The body drops over a toy crawler's chassis. Datum: floor under the rear axle; x across, y forward, z up.

- Tracks: inner edges x ±25.2, tops z 38. The front wheels, diameter 27.6, start at x ±24.9.
- Supports: rear lip, y −22, top z 14.3, M3 threads at x ±7, z 11.3; front bosses, diameter 12, at y 46, z 18.8.
- Rear drums: diameter 24.6, z 18.8, crossing both sides.
- Motor tower: 32 × 27, centred at y 0, rising past the deck; leads at its rear left corner.
- Pinions: diameter 17, z 50.8, to x ±20.2.
- Gear screws on the left: heads to x −22.1, within y −3 to 29 and z 25 to 45.
- Receiver: on the tower's rear face, x −10 to 12, z 37 to 59, back to y −21.9.
- Battery holder: y 21 to 80, top z 56; must not lift.
- Trim: nose grille 30 × 28 and two lamps, diameter 12; side grilles; exhaust peg, diameter 6.5, x 10, y 59; control stand 33 × 23, y 36; driver over the tower.

Length limit 125. The 0.45 kg toy is lifted by it. 20 a year.

At 20 a year a PLA print is the cheapest shell. It is printed upright, and supports under deck and bonnet come out through the open bottom.

- Size: walls are mostly 1.6 mm and the body is 48 mm wide, 1.2 mm clear of each track and 0.9 mm clear of the front wheels. Panels above z 39 widen it to 50 mm. It is 114 mm long.
- Seating: two ledges stand on the rear lip and two arches on the front bosses, so height is set at four places. The rear wall is 4.4 mm thick under the two screw heads, which carry the chassis when the toy is lifted.
- Openings: arches 29 mm wide pass the drums. The hatch leaves 0.8 mm before and behind the tower, with a notch for the leads. The deck is open over the pinions, which would come within 0.1 mm of it.
- Cells: two ribs under the bonnet stop 0.2 mm above the holder.
- Trim sits in shallow seats, which locate it for gluing. The wall is thickened behind the side grilles.

CAD program (CadQuery, mm):

```python
"""Body."""

import math
import cadquery as cq

SIDES = (-1, 1)  # left, right
M3_CLEAR = 3.4
HEAD_BORE = 6.6
END_PLAY, GLUE_GAP, LEAD_IN = 0.3, 0.1, 0.4
PUSH_FIT = 0.2
LINK_PITCH = 8.5
LINK_T = 4.4
POCKETS = 12
WHEELBASE = 46
POCKET_PITCH = LINK_PITCH + 0.1  # on the track wheels; the axle height follows from it
PIN_R = POCKET_PITCH / 2 / math.sin(math.pi / POCKETS)
AXLE_Z = PIN_R + LINK_T / 2
BELLY_Z = 5
FLOOR_Z = 8
TAIL_Y = -22
LIP_Z = 14.3
LIP_HOLE_X = 7
LIP_HOLE_Z = 11.3
AXLE_BOSS = 12
HOLDER_H = 48
HOLDER_X = 1.2
BODY_W, WALL, REAR_Y, NOSE_Y, DECK_Z = 48, 1.6, -30, 84, 61
BONNET_Y, BONNET_Z, BONNET_R, BONNET_CROWN, NOSE_R, BONNET_EDGE = 21.3, 73.2, 400, 92, 10, 7
DRIVE_ARCH, CHEEK_X = 29, 15.4
PANEL_Z, PANEL_Y, PANEL_LEAN, PANEL_T = 39, 19.8, 7.5, 1
HATCH_X, HATCH_Y, COAMING, COAMING_H = 17.2, 14.3, 1.2, 2  # opening for the motor
PINION_ROOM = (21, 7)  # the deck is open over the pinions, under the driver
LEDGE_X, LEDGE_L, LEDGE_H = 9, 2.2, 2  # two ledges stand on the chassis's rear lip, and the front arches on the axle bosses
KEEPERS, KEEPER_W, KEEPER_GAP = (32, 70), 14, 0.2  # ribs under the bonnet that keep the cell holder down
LEAD_NOTCH = (-CHEEK_X, 3)  # from x to x: the deck comes down past the motor leads where they round the tower's corner
RELIEF, RELIEF_Y, RELIEF_Z = 0.5, (-6, 31), 47  # in the left wall, beside the heads of the gear screws
BODY_SEAT = TAIL_Y - 4.5  # under the heads of its two screws
SEAT = 0.4  # depth of the seats that locate the trim
SIDE_GRILLE = [(44.3, 30), (72.2, 30), (76, 63.5), (44, 57.4)]
GRILLE_R = 5
GRILLE_T = 1.6
GRILLE_SEAT, GRILLE_PAD = 1.2, 0.8  # the side grilles are let in to clear the tracks, and the wall is thicker behind them
FRONT_GRILLE_W, FRONT_GRILLE_H, FRONT_GRILLE_Z = 30, 28, 27
HEADLAMP_D, HEADLAMP_H, HEADLAMP_X, HEADLAMP_Z = 12, 3.6, 11, 51
STACK_X = 10
STACK_Y = 59.2
STACK_D = 8
STACK_PEG = 6.5
PEG_L, STACK_BOSS = 5, 12
STACK_FOOT, STACK_FOOT_H = 14, 1.6
STAND_Y = 36
STAND_L = 23
STAND_W = 33


def block(x0, x1, y0, y1, z0, z1):
    centre = ((x0 + x1) / 2, (y0 + y1) / 2, (z0 + z1) / 2)
    return cq.Workplane("XY", origin=centre).box(abs(x1 - x0), abs(y1 - y0), abs(z1 - z0))


def bonnet_top(y):
    return BONNET_Z - BONNET_R + math.sqrt(BONNET_R**2 - (BONNET_CROWN - y) ** 2)


STACK_Z = bonnet_top(STACK_Y) - SEAT
STAND = cq.Location((0, STAND_Y, bonnet_top(STAND_Y) - SEAT), (math.degrees(math.asin((BONNET_CROWN - STAND_Y) / BONNET_R)), 0, 0))


def on_nose(x, z):
    return cq.Workplane(cq.Plane((x, NOSE_Y - SEAT, z), (-1, 0, 0), (0, 1, 0)))


def bonnet(inset=0):
    rear, nose = BONNET_Y + inset, NOSE_Y - inset
    start, middle, end = [(y, bonnet_top(y) - inset) for y in (rear, (rear + nose) / 2, nose)]
    return (
        cq.Workplane("YZ")
        .moveTo(*start)
        .threePointArc(middle, end)
        .lineTo(nose, BELLY_Z)
        .lineTo(rear, BELLY_Z)
        .close()
        .extrude(BODY_W / 2 - inset, both=True)
        .edges("|X")
        .edges(">Z")
        .fillet(NOSE_R - inset)
        .edges("<X or >X")
        .filter(lambda e: e.Center().y > rear + 1 and e.Center().z > BELLY_Z + 1)
        .fillet(BONNET_EDGE - inset)
    )


def side_grille(x, thickness, grow=0):
    return (
        cq.Workplane("YZ", origin=(x, 0, 0))
        .polyline(SIDE_GRILLE)
        .close()
        .offset2D(grow, "intersection")
        .extrude(thickness)
        .edges("|X")
        .fillet(GRILLE_R + grow)
    )


side, inner, ceiling = BODY_W / 2, BODY_W / 2 - WALL, DECK_Z - WALL
rear_body = block(-side, side, REAR_Y, PANEL_Y + PANEL_LEAN, BELLY_Z, DECK_Z).faces("<Y").edges("|Z").fillet(3)
body = bonnet().union(rear_body)

# raised side panels, clear of the tracks
panel = (
    cq.Workplane("YZ", origin=(side, 0, 0))
    .polyline([(REAR_Y + 4, PANEL_Z), (PANEL_Y, PANEL_Z), (PANEL_Y + PANEL_LEAN, DECK_Z), (REAR_Y + 4, DECK_Z)])
    .close()
    .extrude(PANEL_T, taper=45)
)
body = body.union(panel).union(panel.mirror("YZ"))

coaming = (
    block(-HATCH_X - COAMING, HATCH_X + COAMING, -HATCH_Y - COAMING, HATCH_Y + COAMING, DECK_Z, DECK_Z + COAMING_H)
    .faces(">Z")
    .edges()
    .chamfer(LEAD_IN)
)
body = body.union(coaming)

# room for the chassis
body = (
    body.cut(bonnet(WALL))
    .cut(block(-inner, inner, -DRIVE_ARCH / 2, PANEL_Y + PANEL_LEAN, BELLY_Z, ceiling))
    .cut(block(-CHEEK_X, CHEEK_X, TAIL_Y - GLUE_GAP, 0, BELLY_Z, ceiling))
    .cut(block(-CHEEK_X, CHEEK_X, REAR_Y + WALL, 0, LIP_Z + 2, ceiling))
    .cut(block(-HATCH_X, HATCH_X, -HATCH_Y, HATCH_Y, ceiling, DECK_Z + COAMING_H))
    .cut(block(-PINION_ROOM[0], PINION_ROOM[0], -PINION_ROOM[1], PINION_ROOM[1], ceiling, DECK_Z + COAMING_H))
    .cut(block(*LEAD_NOTCH, -HATCH_Y - COAMING - GLUE_GAP, 0, ceiling, DECK_Z + COAMING_H))
    .cut(block(-inner - RELIEF, 0, *RELIEF_Y, BELLY_Z, RELIEF_Z))
)
# arches over the drums and the front axle
for y, width, height in ((0, DRIVE_ARCH, AXLE_Z), (WHEELBASE, AXLE_BOSS + 2 * END_PLAY, AXLE_Z - END_PLAY)):
    body = body.cut(cq.Workplane("YZ").center(y, height / 2).slot2D(height + width, width, 90).extrude(BODY_W, both=True))
for s in SIDES:
    body = body.union(block(s * LEDGE_X, s * CHEEK_X, TAIL_Y - GLUE_GAP, TAIL_Y + LEDGE_L, LIP_Z, LIP_Z + LEDGE_H))
for y in KEEPERS:
    body = body.union(
        block(HOLDER_X - KEEPER_W / 2, HOLDER_X + KEEPER_W / 2, y - WALL / 2, y + WALL / 2, FLOOR_Z + HOLDER_H + KEEPER_GAP, bonnet_top(y) - WALL / 2)
    )
body = (
    body.copyWorkplane(cq.Workplane("XZ", origin=(0, REAR_Y, 0)))
    .pushPoints([(s * LIP_HOLE_X, LIP_HOLE_Z) for s in SIDES])
    .cboreHole(M3_CLEAR, HEAD_BORE, BODY_SEAT - REAR_Y, TAIL_Y - REAR_Y)
)

# seats for the trim
for s in SIDES:
    seat_x = s * (side - GRILLE_SEAT)
    body = body.union(side_grille(seat_x, s * (GRILLE_SEAT - WALL - GRILLE_PAD), WALL))
    body = body.cut(side_grille(seat_x, s * GRILLE_T, GLUE_GAP))
body = body.cut(
    on_nose(0, FRONT_GRILLE_Z)
    .rect(FRONT_GRILLE_W + 2 * GLUE_GAP, FRONT_GRILLE_H + 2 * GLUE_GAP)
    .extrude(GRILLE_T)
    .edges("|Y")
    .fillet(GRILLE_R + GLUE_GAP)
)
for s in SIDES:
    body = body.cut(on_nose(s * HEADLAMP_X, HEADLAMP_Z).circle(HEADLAMP_D / 2 + GLUE_GAP).extrude(HEADLAMP_H))
body = body.cut(
    cq.Workplane(cq.Plane(STAND)).box(STAND_W + 2 * GLUE_GAP, STAND_L + 2 * GLUE_GAP, 2, centered=(True, True, False))
)
stack_base = (STACK_X, STACK_Y, STACK_Z - SEAT)
stack_foot = cq.Solid.makeCone(STACK_FOOT / 2, STACK_D / 2 + 1, STACK_FOOT_H, cq.Vector(*stack_base))
body = (
    body.union(cq.Workplane("XY", origin=stack_base).circle(STACK_BOSS / 2).extrude(-PEG_L))
    .union(cq.Workplane(obj=stack_foot))
    .copyWorkplane(cq.Workplane("XY", origin=(STACK_X, STACK_Y, STACK_Z + 2)))
    .pushPoints([(0, 0)])
    .cboreHole(STACK_PEG + PUSH_FIT, STACK_D + 2 * GLUE_GAP, 2, 2 * PEG_L)
)

result = body
```
